- This is the part of a model helicopter's swashplate that tilts but doesn't turn. All sizes are from the tilt centre, on the mast's axis.
- Inside: two half-sockets, 13.03 mm across and 2.2 mm long each, meet at the centre. They tilt on an 11 mm ball, on top of an 8 mm stalk that comes up from below.
- Outside: a thin ball bearing, 15 x 21 x 4 mm, centred on the same plane. Its inner ring is 17.4 mm across.
- The turning ring on that bearing has ball studs that sweep to 21.5 mm radius. Their links reach 3.7 mm below the centre plane.
- Two control balls stand 30 mm out, one to the left, one to the rear. Each needs a seat with an M2 thread at 26.5 mm. Rods with 4 mm shanks hang from them. When the rear ball is tilted fully up, its rod's foot swings 3 degrees toward the mast.
- Tilt: 12 degrees any way. Each rod pushes or pulls up to 33 N.
- Outdoors; one a year.

Thin walls between two close seats and M2 threads under a changing load call for metal. I mill it from aluminium 6061-T6, cutting bore and bearing seat in one set-up, and anodise it black.

The arms must get past the turning studs, so they run below them, 4.5 to 8 mm under the centre, and rise again as 4 mm lugs from 22.5 mm radius. That leaves 1 mm to the studs.

An arm is 6 x 3.5 mm. At the 20 mm flange, 33 N × 20 mm gives 54 MPa. Fillets of 3 mm join the arms to the flange.

The sockets rest on a 1.3 mm ledge, and the bearing on a 17 mm shoulder that touches its inner ring only. The wall between their seats is 1 mm. Below the ledge the bore opens to 14.5 mm, so the stalk stays clear at full tilt.

Under each lug the end is cut back by 1.2 mm, over the arm's whole 3.5 mm: a shank leaning 12 degrees would touch it there. The rear sets the cut's height. With the arm fully up, the shank leans 12 + 3 = 15 degrees to it, and would touch the end by 0.05 mm just above a cut of 2.5 mm; 3.5 mm leaves 0.2 mm. The lug still stands on 2.8 x 6 mm of arm, where 33 N × 6.1 mm gives 26 MPa.

The part in CadQuery (millimetres):

```python
"""Swash body. The sockets are pressed down onto a ledge, and meet at the ball's equator."""

import cadquery as cq
import math

SWASH_BEARING = (15, 17.4, 21, 4)
BALL_H = 3.5
SWASH_BALL_R = 30
SWASH_ARM_Z, SWASH_LUG_L, SWASH_ARM_W, SWASH_FLANGE_D, SWASH_RELIEF = (-8, -4.5), 4, 6, 20, (1.2, 3.5)
SOCKET_D = 13
SOCKET_L = 2.2
LEDGE_D = 11.5
LEDGE_T = 1.3
STALK_WAY_D = 14.5
LEAD_IN = 0.3
BOND = 0.04
TAP_D = 2

SWASH_LUG_R = SWASH_BALL_R - BALL_H
SWASH_ARMS = (0, 90)  # roll, pitch

low, high = SWASH_ARM_Z


def boss(d, bottom, top):
    return cq.Workplane("XY", origin=(0, 0, bottom)).circle(d / 2).extrude(top - bottom)


# One arm along X, with its upright lug, relief and tapped hole
arm = (
    cq.Workplane("XY", origin=(SWASH_LUG_R / 2, 0, low))
    .rect(SWASH_LUG_R, SWASH_ARM_W)
    .extrude(high - low)
)
lug = (
    cq.Workplane("XY", origin=(SWASH_LUG_R - SWASH_LUG_L / 2, 0, high))
    .rect(SWASH_LUG_L, SWASH_ARM_W)
    .extrude(SOCKET_L - high)
)
relief = (
    cq.Workplane("XY", origin=(SWASH_LUG_R, 0, low))
    .rect(2 * SWASH_RELIEF[0], SWASH_ARM_W)
    .extrude(SWASH_RELIEF[1])
)
tapping = (
    cq.Workplane("YZ", origin=(SWASH_LUG_R, 0, 0))
    .circle(TAP_D / 2)
    .extrude(-(SWASH_LUG_L + 1))
)
arm = arm.union(lug).cut(relief).cut(tapping)

# Flange and arms, blended where they meet
body = boss(SWASH_FLANGE_D, low, high)
for angle in SWASH_ARMS:
    body = body.union(arm.rotate((0, 0, 0), (0, 0, 1), angle))
body = (
    body.edges("|Z")
    .filter(lambda e: math.hypot(e.Center().x, e.Center().y) < SWASH_FLANGE_D / 2 + 1)
    .fillet(3)
)

# Bearing shoulder and seat
body = body.union(boss(SWASH_BEARING[1] - 0.4, high, -SWASH_BEARING[3] / 2))
body = body.union(boss(SWASH_BEARING[0] - BOND, high, SOCKET_L))

# Stalk way, ledge and socket, with a lead-in at the top
bore = (
    cq.Workplane("XZ")
    .polyline([
        (0, low),
        (STALK_WAY_D / 2, low),
        (STALK_WAY_D / 2, -SOCKET_L - LEDGE_T),
        (LEDGE_D / 2, -SOCKET_L - LEDGE_T),
        (LEDGE_D / 2, -SOCKET_L),
        (SOCKET_D / 2, -SOCKET_L),
        (SOCKET_D / 2, SOCKET_L - LEAD_IN),
        (SOCKET_D / 2 + LEAD_IN, SOCKET_L),
        (0, SOCKET_L),
    ])
    .close()
    .revolve(360, (0, 0, 0), (0, 1, 0))
)

result = body.cut(bore)
```
